- Turns with a micro servo and carries two lugs that stretch a soft spring between them; the spring moves a small latch.
- Datum: the servo's axis, at the plane where the lugs bear; z toward the servo, y up, mm.
- Servo horn: hub 6.9 across, z 1.2 to 5. Its blade is 1.4 thick from z 1.2, tapers from 6 to 4 wide, and points 5 degrees right of straight up. An M2 screw enters on the axis from the lug side.
- The servo's case begins at z 5.4.
- Lugs: 7 wide, each with one small screw at x 10 or -10, y -9, and a step at y -12.5 that can bear on an edge.
- Swing: 22 degrees, twice a stride; stall torque 0.13 N m.
- Four a year.

Cutting servo splines into a small plastic part is a poor bet, so I let the servo's own horn do that job and drive the arm by the horn's blade. The blade and hub lie in a pocket with 0.15 mm of play all round. Its 1.2 mm floor is clamped under the horn's screw. A pad 8.4 mm wide reaches 8 mm from the axis and encloses the blade's root; at stall the blade pushes there with only about 16 N.

From the hub the arm spreads into a fork with a 7 mm wide end for each lug. One screw alone would let a lug turn, so the fork's lower edge lies at y -12.5, where the lug's step bears on it. The middle between the ends is cut out.

The arm is 5 mm thick, which leaves 0.4 mm to the servo's case. Forces are small and the pocket is fiddly to machine, so it is printed in PA12 and used as it comes.

CAD program (FreeCAD, mm):

```python
"""Servo arm. The brief's datum, z 0, lies at z 36.4 here."""

from math import asin, atan2, cos, degrees, hypot, radians, sin

import FreeCAD as App
import Part
from FreeCAD import Vector

M2_HOLE = 2.4
SERVO_PLAY = 0.15
SERVO_TOP = 41.8
SPLINE_L = 3.2
HORN_Z = SERVO_TOP - SPLINE_L - 1
HORN_HUB = 3.45
HORN_L = 13.5
HORN_TURN = 85
FORK_Z = 36.4
FORK_T = 5
LUG_X = 10
LUG_Y = -9
LUG_W = 7


def polar(r, turn, about=(0, 0)):
    return (about[0] + r * cos(radians(turn)), about[1] + r * sin(radians(turn)))


def belt(circles, z):
    """The face at height z inside a belt laid anticlockwise round circles (x, y, radius)."""
    runs = [degrees(atan2(b[1] - a[1], b[0] - a[0]) + asin((a[2] - b[2]) / hypot(b[0] - a[0], b[1] - a[1])))
            for a, b in zip(circles, circles[1:] + circles[:1])]
    stations = []
    for k, (x, y, r) in enumerate(circles):
        wrap = (runs[k] - runs[k - 1]) % 360
        stations.append([Vector(*polar(r, runs[k - 1] - 90 + wrap * f, (x, y)), z) for f in (0, 0.5, 1)])
    edges = []
    for here, there in zip(stations, stations[1:] + stations[:1]):
        edges.append(Part.Arc(*here).toShape())
        edges.append(Part.LineSegment(here[-1], there[0]).toShape())
    return Part.Face(Part.Wire(edges))


def horn(play=0):
    blade = belt([(0, 0, 3 + play), (*polar(HORN_L, HORN_TURN), 2 + play)], HORN_Z)
    hub = Part.makeCylinder(HORN_HUB + play, FORK_T, Vector(0, 0, HORN_Z))
    return blade.extrude(Vector(0, 0, FORK_T)).fuse(hub).removeSplitter()


edge = LUG_Y - LUG_W / 2
up = Vector(0, 0, FORK_T)

arm = belt([(0, 0, 5), (-LUG_X, LUG_Y, LUG_W / 2), (LUG_X, LUG_Y, LUG_W / 2)], FORK_Z).extrude(up)

slot_x = (2 * LUG_X - LUG_W - 10) / 2
arm = arm.cut(belt([(-slot_x, edge - 1, 5), (slot_x, edge - 1, 5)], FORK_Z).extrude(up))

block = Part.makeBox(8, 8.4, FORK_T, Vector(0, -4.2, FORK_Z))
block = block.makeFillet(1.2, [e for e in block.Edges if e.BoundBox.ZLength > FORK_T / 2])
block.rotate(Vector(0, 0, 0), Vector(0, 0, 1), HORN_TURN)
arm = arm.fuse(block).removeSplitter()

for x, y in ((-LUG_X, LUG_Y), (LUG_X, LUG_Y), (0, 0)):
    arm = arm.cut(Part.makeCylinder(M2_HOLE / 2, FORK_T, Vector(x, y, FORK_Z)))

# the horn's blade lies in this pocket and drives the arm
arm = arm.cut(horn(SERVO_PLAY))

result = arm.removeSplitter()
Part.show(result)
```
